Three-bladed propeller, 254 mm in diameter, that turns clockwise seen from above. Each drone uses two of this hand, 6,000 a year, and pilots break them often, so they must be cheap.

It sits on a flat seat, 15 mm across, over a 5 mm shaft that stands 17 mm above the seat. Six teeth on the seat, evenly spaced, drive it. They lie between radii of 4.6 and 6.4 mm, stand 0.8 mm high, and are 3 mm apart. A lock nut, 7.3 mm high with an 11.8 mm flange, holds it down and needs its full height of thread.

It must lift 13 N steadily and up to 45 N at peak. The motor's rated speed is 14,500 rpm, with about 15,400 at peak, and its torque goes up to 0.9 N m. Nominal pitch is 5 inches. It has to run true enough not to shake a camera.

Twisted blades in thousands, at a low price, mean moulding. PA6-GF30 is stiff enough to hold the twist.

At 15,400 rpm the mass of one blade pulls on its root with about 475 N. The section near the hub has 27 mm², so the pull alone is 18 MPa. Thrust bends the root as well, so a spin test at peak must confirm it. That is why the blade thins from 3.1 mm at the root to about 1 mm near the tip. From a sharp corner at the hub, just where the load is highest, a blade could crack off. So this corner has a radius of 1 mm under the blade, the side that thrust stretches, and 0.4 mm at its edges and above it, where the hub's top leaves no room for more. The program draws these radii as narrow flats, and the mould is cut to the true radii.

The blade is widest, 20 mm seen from above, at a radius of 40 mm. Between radii of 70 and 98 mm its slope gives 135 to 140 mm of pitch. The section is arched by 4% of its width, and both edges end in a 0.5 mm land that the mould can fill.

The hub is 8.5 mm high, which leaves the nut all its thread. Six pockets from below take the driving teeth. They are 6.5 mm deep, far more than the teeth need, to core the hub to walls of 1.4 to 2 mm, so that it shrinks evenly. Parallel walls would drag in the mould, so the pockets and the hub's outside have 0.5° of draft. The pockets keep their size at the mouth, where the teeth stand, and end 0.11 mm narrower at the roof. The hub is 17 mm wide at half its height, and 0.07 mm narrower at both ends. Above and below the blades this leaves an undercut of less than 0.02 mm, which the hub clears as it shrinks: 0.3% of its 8.5 mm radius is 0.026 mm. The bore is reamed to 5.02 mm, and each propeller is balanced.

The part in CadQuery (millimetres):

```python
"""Propeller CW."""

import math
import cadquery as cq

SHAFT_D = 5
TEETH = 6
TOOTH_IN = 4.6
TOOTH_OUT = 6.4
PROP_D, BLADES = 254, 3
HUB_D, HUB_H, HUB_BORE = 17, 8.5, SHAFT_D + 0.02
HUB_POCKETS, HUB_POCKET_R, HUB_POCKET_W, HUB_POCKET_H, HUB_POCKET_ARC = TEETH, (TOOTH_IN + TOOTH_OUT) / 2, 2.2, 6.5, 22  # the seat's teeth stand in them
BLADE_LAND = 0.5  # thickness of both edges
BLADE_ARCH = 0.04  # the section is arched by this share of its chord, and is hollow below
STATIONS = (0, 0.04, 0.14, 0.33, 0.55, 0.78, 1)  # shares of the chord at which a section is drawn
DRAFT = math.tan(math.radians(0.5))
ROOT_OVER, ROOT_UNDER = 0.4, 1  # radii where a blade meets the hub
ROOT_RINGS = (-0.1, 0.03, 0.1, 0.2, 0.35, 0.55, 1)  # distances from the hub at which these radii are drawn
ROOT_DIP = 0.1  # slope at which they run on into the blade, so that the surfaces cross cleanly
ROOT_END = (11, 5.1, -5.8, 6.5, 1.8, 2.8)  # their last section, hidden in the blade, in the terms of BLADE
BLADE = [(6, 4.5, -4.5, 6.2, 2, 3.4), (11, 5.4, -6.2, 6.6, 1.5, 3.1), (18, 6.8, -8.3, 7.2, 1, 2.8), (28, 8.1, -10.5, 7.8, 0.8, 2.4), (40, 8.9, -11, 8, 0.9, 2.2),
         (55, 9, -9.7, 7.8, 1.5, 2), (70, 8.4, -8.2, 7.3, 2.2, 1.7), (85, 7.2, -7, 6.6, 2.9, 1.5), (98, 5.6, -6.2, 5.9, 3.3, 1.3), (110, 3.7, -5.5, 5.3, 3.7, 1.2),
         (119, 1.7, -4.9, 5, 3.9, 1), (124, 0.2, -4.6, 4.7, 4, 0.9), (PROP_D / 2 - 0.1, -1.6, -3.8, 4.4, 4.1, 0.8)]


def blade_skins(row, hand):
    """Points along the upper and the lower side of a cambered aerofoil across the blade."""
    r, y_lead, y_trail, z_lead, z_trail, thickness = row
    arch = BLADE_ARCH * (y_lead - y_trail)
    return [[cq.Vector(r, hand * (y_lead + (y_trail - y_lead) * u),
                       z_lead + (z_trail - z_lead) * u + 4 * arch * u * (1 - u) + math.copysign(BLADE_LAND / 2, share) + share * (thickness - BLADE_LAND) * 2.6 * math.sqrt(u) * (1 - u))
             for u in STATIONS] for share in (0.8, -0.2)]


def outline(skins):
    """A wire round both sides, with a small land at each edge."""
    upper, lower = skins[0], skins[1][::-1]
    steps = [math.sqrt(u) + u for u in STATIONS]
    return cq.Wire.assembleEdges([
        cq.Edge.makeSpline(upper, parameters=steps), cq.Edge.makeLine(upper[-1], lower[0]),
        cq.Edge.makeSpline(lower, parameters=[2 - s for s in reversed(steps)]), cq.Edge.makeLine(lower[-1], upper[0])])


def blade_section(row, hand):
    return outline(blade_skins(row, hand))


def root_rise(radius, out):
    """How far a root radius stands off the blade, at a distance from the hub."""
    short = max(radius - max(out, 0), 0)
    return radius - math.sqrt(radius**2 - short**2) - ROOT_DIP * abs(out)


def root_ring(out, hand):
    """The blade's outline at a distance from the hub, bent round the hub and widened by the root radii."""
    r, over, under = HUB_D / 2 + out, root_rise(ROOT_OVER, out), root_rise(ROOT_UNDER, out)
    skins = []
    for inner, outer, rise in zip(blade_skins(BLADE[0], hand), blade_skins(BLADE[1], hand), (over, -under)):
        skin = []
        for u, a, b in zip(STATIONS, inner, outer):
            # The point between a and b that lies r from the shaft's axis
            start, way = cq.Vector(a.x, a.y, 0), cq.Vector(b.x - a.x, b.y - a.y, 0)
            along, square = start.dot(way), way.dot(way)
            point = a + (b - a) * ((math.sqrt(along**2 + square * (r**2 - start.dot(start))) - along) / square)
            y = point.y + hand * over * (1 - 2 * u)
            skin.append(cq.Vector(math.sqrt(r**2 - y**2), y, point.z + rise))
        skins.append(skin)
    return outline(skins)


def pocket_outline(z):
    """A slot bent round the shaft, narrowed by the draft at height z."""
    w = HUB_POCKET_W / 2 - DRAFT * z
    inner, outer = HUB_POCKET_R - w, HUB_POCKET_R + w
    c, s = math.cos(math.radians(HUB_POCKET_ARC / 2)), math.sin(math.radians(HUB_POCKET_ARC / 2))
    return (
        cq.Workplane("XY", origin=(0, 0, z))
        .moveTo(outer * c, -outer * s)
        .threePointArc((outer, 0), (outer * c, outer * s))
        .threePointArc((HUB_POCKET_R * c - w * s, HUB_POCKET_R * s + w * c), (inner * c, inner * s))
        .threePointArc((inner, 0), (inner * c, -inner * s))
        .threePointArc((HUB_POCKET_R * c - w * s, -HUB_POCKET_R * s - w * c), (outer * c, -outer * s))
        .close()
        .val()
    )


hand = -1

blade = cq.Solid.makeLoft([blade_section(row, hand) for row in BLADE])
root = cq.Solid.makeLoft([blade_section(BLADE[0], hand), *[root_ring(out, hand) for out in ROOT_RINGS], blade_section(ROOT_END, hand)], True)

end = HUB_D / 2 - DRAFT * HUB_H / 2  # the hub is widest at half its height
part = (
    cq.Workplane("XZ")
    .polyline([(0, 0), (end, 0), (HUB_D / 2, HUB_H / 2), (end, HUB_H), (0, HUB_H)])
    .close()
    .revolve(360, (0, 0, 0), (0, 1, 0))
)
for shape in (blade, root):
    for k in range(BLADES):
        part = part.union(cq.Workplane(obj=shape.moved(cq.Location((0, 0, 0), (0, 0, 1), 360 / BLADES * k))))

part = part.cut(cq.Workplane("XY").circle(HUB_BORE / 2).extrude(HUB_H))  # on the 5 mm motor shaft

pocket = cq.Workplane(obj=cq.Solid.makeLoft([pocket_outline(z) for z in (0, HUB_POCKET_H)], True))
for k in range(HUB_POCKETS):
    part = part.cut(pocket.rotate((0, 0, 0), (0, 0, 1), 360 / HUB_POCKETS * k))

result = part
```
